Under a photometer's optical bed, this part holds a lead screw, its nut's guide rod and its motor in line; with x along the screw, y across from it and z down from the bed, the screw lies at z = 27, in bearings with 8 mm and 10 mm spigots whose walls face each other at x = 0 and 70, and a 4 mm rod lies parallel at y = 22. The motor stands beyond x = 70 on four M3 spacers in a 26 mm square, screwed on from between the walls, and the bed has M3 threads at (17, 11) and (57, −14). A lever swings in from the −y side at z = 9 to 15, a sensor stands at y = 33, the nut pushes with 1.2 N in use and at most 90 N at its stops, 1 mm of travel is 26.8 nm, journals have 0.045 mm of clearance, and 1,500 a year are needed.

A U of 2 mm DC01 steel, laser cut and bent, holds both bearings and leaves its sides open for the lever. Bends stray by tenths of a millimetre, too much for journals with 0.045 mm of clearance, so the 8 and 10 mm seats are reamed in line after bending. The zinc plating is masked there.

In use a wall gives way by 1.2 × 25³ / (3 × 210,000 × 36) = 0.0008 mm, or 0.02 nm. At the stops the stress at the bend is 90 × 25 / 36 = 63 MPa, well under the steel's yield.

The guide rod presses into 3.98 mm holes in both walls, which are reamed in line after bending too, or the rod would miss the second one. The 54 mm width gives those holes 8 mm of edge and stops 1 mm short of the sensor.

The motor's wall is 46 mm high, to take the two screws at z = 40 mm. The far wall is only 38 mm, so a screwdriver reaches those over its edge; two 7 mm holes let it through to the other pair.

The part in CadQuery (millimetres):

```python
"""Drive frame. x and z are the brief's, but y = 0 is the frame's middle, so the screw lies at y = -5.

The constants give places in the whole instrument, where y and z run the other way.
"""

import cadquery as cq

PRESS = 0.02  # a hole for a pressed pin is reamed so much under its size


def square(pitch, centre=(0, 0)):
    return [(centre[0] + i * pitch / 2, centre[1] + j * pitch / 2) for j in (-1, 1) for i in (-1, 1)]


SEAM = 74
BED_T = 6
UNDER = SEAM - BED_T
SCREW_Y = 240
SCREW_Z = 41
GUIDE_OFFSET = 22
FRAME_X = -189
FRAME_L = 70
FRAME_T = 2
MOTOR_PITCH = 26
FRAME_MID = SCREW_Y - 5
FRAME_SCREWS = [(-172, 229), (-132, 254)]


def holes(places, d, z0, z1, on="XY"):
    return cq.Workplane(on).workplane(offset=z0).pushPoints(places).circle(d / 2).extrude(z1 - z0)


SIDE = "YZ"
DRIVE_AXIS = (FRAME_MID - SCREW_Y, UNDER - SCREW_Z)


def frame_blank():
    t = FRAME_T
    return (
        cq.Workplane("XZ")
        .moveTo(-t, 38)
        .lineTo(-t, 2 * t)
        .tangentArcPoint((2 * t, -2 * t))
        .lineTo(FRAME_L - t, 0)
        .tangentArcPoint((2 * t, 2 * t))
        .lineTo(FRAME_L + t, 46)
        .lineTo(FRAME_L, 46)
        .lineTo(FRAME_L, 2 * t)
        .tangentArcPoint((-t, -t))
        .lineTo(t, t)
        .tangentArcPoint((-t, t))
        .lineTo(0, 38)
        .close()
        .extrude(54 / 2, both=True)
        .cut(holes([(x - FRAME_X, FRAME_MID - y) for x, y in FRAME_SCREWS], 3.4, 0, t))
        .cut(holes(square(MOTOR_PITCH, DRIVE_AXIS), 3.4, FRAME_L, FRAME_L + t, on=SIDE))  # NEMA 14
        .cut(holes(square(MOTOR_PITCH, DRIVE_AXIS)[:2], 7, -t, 0, on=SIDE))  # for the screwdriver
    )


result = (
    frame_blank()
    .cut(holes([DRIVE_AXIS], 8, -FRAME_T, 0, on=SIDE))
    .cut(holes([DRIVE_AXIS], 10, FRAME_L, FRAME_L + FRAME_T, on=SIDE))  # both seats are reamed in line after bending
    .cut(holes([(DRIVE_AXIS[0] + GUIDE_OFFSET, DRIVE_AXIS[1])], 4 - PRESS, -FRAME_T, FRAME_L + FRAME_T, on=SIDE))
)
```
